Where a 9 mm tether meets its pipe crawler, a swivelling block must anchor the tether's aramid strands against 1,000 N and house the splice to a 6 mm lead. It hangs on a 10 mm cross pin between two ears 18 mm apart, which reach 14 mm behind the pin and 16 mm above it, and swings from level to 80 degrees upward; at both ends it must stop against a flat plate 16 mm ahead of the pin. The tether comes from behind, in line with the pin, through a sleeve with an M16 x 1 thread, and the lead leaves to the right through an M12 gland 41 mm behind the pin. It lies in sewage at up to 10 m depth, and 200 are needed a year.

Resin does both jobs here: it seals the splice and grips the fanned-out strands. So the block is milled from 6061-T6 round a chamber of 26 x 24 x 22 mm, open on the left for splicing and pouring. The pull presses the resin on the rear wall round the 15 mm entry: 1,000 / (24 x 22 - 177) = 2.8 MPa. That wall is 10 mm thick and also holds the sleeve's thread.

A tongue 17.4 mm wide runs forward between the ears, with 0.3 mm of play on each side. Its front face is the stop when level. Its sloping top is the stop at 80 degrees, and the corner between them is rounded so that it swings past the plate.

The body is 30 mm wide and begins 22 mm behind the pin, clear of the ears. Four M3 threads hold a cover over the chamber.

The part in CadQuery (millimetres):

```python
"""Tether block. Sizes count from the cross pin, x forward and y to the left; only TAIL_PIN and TAIL_FACE count from the crawler's middle axle. The tongue's end and its sloping top are the two stops on the plate."""

from math import cos, radians, sin, tan
import cadquery as cq

PIN_D = 10
BLOCK_SWING = 80
TAIL_PIN = (-200, 5)
TAIL_FACE = -184
TAIL_EAR_Y = 9
BLOCK_REAR = -66
BLOCK_FRONT = -22
BLOCK_HALF = 15
BLOCK_TOP = 20
BLOCK_SCREWS = [(x, z) for x in (-61, -27) for z in (-15.5, 15.5)]
BLOCK_GLAND = (-41, 0)
PITCH = {3: 0.5}


def bore(plane, origin, points, diameter, depth):
    """Round cutters, depth counted along the plane's normal."""
    return cq.Workplane(plane, origin=origin).pushPoints(points).circle(diameter / 2).extrude(depth)


def tap(body, points, size, depth):
    """Blind threads; the core hole goes two pitches deeper."""
    mouth = (0, BLOCK_HALF, 0)
    return (
        body
        .cut(bore("XZ", mouth, points, size, depth))
        .cut(bore("XZ", mouth, points, size - PITCH[size], depth + 2 * PITCH[size]))
    )


def make_splice_resin():
    """Seals the splice and anchors the tether's fanned-out aramid"""
    return (
        cq.Workplane("XZ", origin=(0, BLOCK_HALF, 0))
        .center(-43, 0)
        .rect(26, 24)
        .extrude(BLOCK_HALF + 7)
        .edges("|Y")
        .fillet(5.5)
    )


stop, swing = TAIL_FACE - TAIL_PIN[0] - 0.02, radians(BLOCK_SWING)
crest = (stop - BLOCK_TOP * sin(swing)) / cos(swing)
tongue_half = TAIL_EAR_Y - 0.3

body = (
    cq.Workplane("XY")
    .box(BLOCK_FRONT - BLOCK_REAR, 2 * BLOCK_HALF, 2 * BLOCK_TOP, centered=(False, True, True))
    .translate((BLOCK_REAR, 0, 0))
    .edges("|Y and <X")
    .fillet(3)
    .edges("|Y and >X and <Z")
    .fillet(2)
)

tongue = (
    cq.Workplane("XZ")
    .polyline([
        (BLOCK_FRONT - 2, -17.5),
        (BLOCK_FRONT, -17.5),
        (BLOCK_FRONT, -14),
        (stop, -14),
        (stop, stop * tan(swing / 2)),
        (crest, BLOCK_TOP),
        (BLOCK_FRONT - 2, BLOCK_TOP),
    ])
    .close()
    .extrude(tongue_half, both=True)
)
for x, z, radius in [(BLOCK_FRONT, -14, 3.2), (stop, -14, 0.5), (stop, stop * tan(swing / 2), stop + 0.2)]:
    tongue = tongue.edges(cq.selectors.NearestToPointSelector((x, 0, z))).fillet(radius)

tongue = (
    tongue
    .cut(bore("XZ", (0, tongue_half, 0), [(0, 0)], PIN_D + 0.1, 20))
    .edges(cq.selectors.NearestToPointSelector((0, tongue_half, 0)))
    .chamfer(0.5)
)

block = body.union(tongue).cut(make_splice_resin())
block = tap(block, BLOCK_SCREWS, 3, 7)
block = block.cut(bore("XZ", (0, -BLOCK_HALF, 0), [BLOCK_GLAND], 12, -8))
for diameter, depth in [(16, 7.5), (15, 12)]:
    block = block.cut(bore("YZ", (BLOCK_REAR, 0, 0), [(0, 0)], diameter, depth))

result = block
```
